The torso of a counter-top guide robot needs a bottom that joins its frame to the waist bearing; two are made a year, for indoor use. Measured from the waist axis, the bearing's inner ring has M6 threads 68 mm to each side, front and back; 25 mm square frame tubes stand on the part, two running front to back 185.5 mm out and two crossing at 68 mm front and back, and a fixed 50 mm cable shaft rises through the middle. Two M5 stop pegs, 13 mm across, hang below, 121 mm to each side and 89 mm behind, and take 133 N sideways, 6 mm under the part; a fan with an 88 mm opening draws air up through the part, outside the bearing's 250 mm outer ring, and the shell leaves 397 mm of width, 281 mm ahead and 355 mm behind.

The cross tubes lie right over the bearing's threads, so the torso's weight goes straight down from tube to bearing and the floor only has to tie the tubes together. A 2 mm sheet of 5052-H32 does that, and it welds well. It is laser-cut to 396 x 622 mm, just inside the shell.

A stop peg's 133 N on a 5.5 mm hole in 2 mm sheet is 12 MPa. The 0.8 N m that tips the peg is about 120 N at its foot's edge, far below the M5 screw's clamping force, so the pegs need no doubler. The 120 mm middle hole leaves 35 mm all round the cable shaft.

Air enters by 45 slots of 80 x 8 mm, one row ahead of the bearing and two behind. Together they open about 280 cm², over four times the fan's 61 cm², so the floor hardly throttles it. The cut edges are broken 0.3 mm with a brush, for the fitters' hands.

CAD program (CadQuery, mm):

```python
"""Floor."""

import math
import cadquery as cq

CLEAR = {2: 2.4, 3: 3.4, 4: 4.5, 5: 5.5, 6: 6.6, 8: 9}  # ISO 273 clearance holes
EDGE_BREAK = 0.3  # on the cut edges that a hand meets
WAIST_STOP_R, WAIST_RANGE = 150, 45
OVERRUN = 3  # degrees from the end of a range to its stop
PEG_FOOT = 13
FLOOR_T = 2
FLOOR_FRONT = -272
FLOOR_BACK = 350
FRAME_X = 198
RING_BOLT = 68  # the bearers lie over the slewing ring's bolts


def polar(r, angle):
    return (r * math.cos(math.radians(angle)), r * math.sin(math.radians(angle)))


def corners(width, height):
    return [(i * width / 2, j * height / 2) for i in (-1, 1) for j in (-1, 1)]


def break_edges(sheet):
    """The cut edges on both faces of a sheet, as the brush leaves them."""
    return sheet.faces("|Z").edges().chamfer(EDGE_BREAK)


def waist_pegs():
    angle = WAIST_RANGE + OVERRUN + math.degrees((16 + PEG_FOOT) / 2 / WAIST_STOP_R)
    return [polar(WAIST_STOP_R, 90 + side * angle) for side in (-1, 1)]


brushed = True

air_inlets = [(20 * i, y) for y in (-195, 175, 280) for i in range(-7, 8)]

floor = (
    cq.Workplane("XY")
    .center(0, (FLOOR_FRONT + FLOOR_BACK) / 2)
    .rect(2 * FRAME_X, FLOOR_BACK - FLOOR_FRONT)
    .extrude(FLOOR_T)
    .edges("|Z")
    .fillet(3)
    .faces(">Z")
    .workplane(origin=(0, 0, 0))
    .hole(120)
    .pushPoints(air_inlets)
    .slot2D(80, 8, 90)
    .cutThruAll()
)
if brushed:
    floor = break_edges(floor)

# Holes under heads and studs stay square
floor = (
    floor.faces(">Z")
    .workplane(origin=(0, 0, 0))
    .pushPoints(corners(2 * RING_BOLT, 2 * RING_BOLT))
    .hole(CLEAR[6])
    .pushPoints(waist_pegs())
    .hole(CLEAR[5])
)

result = floor
```
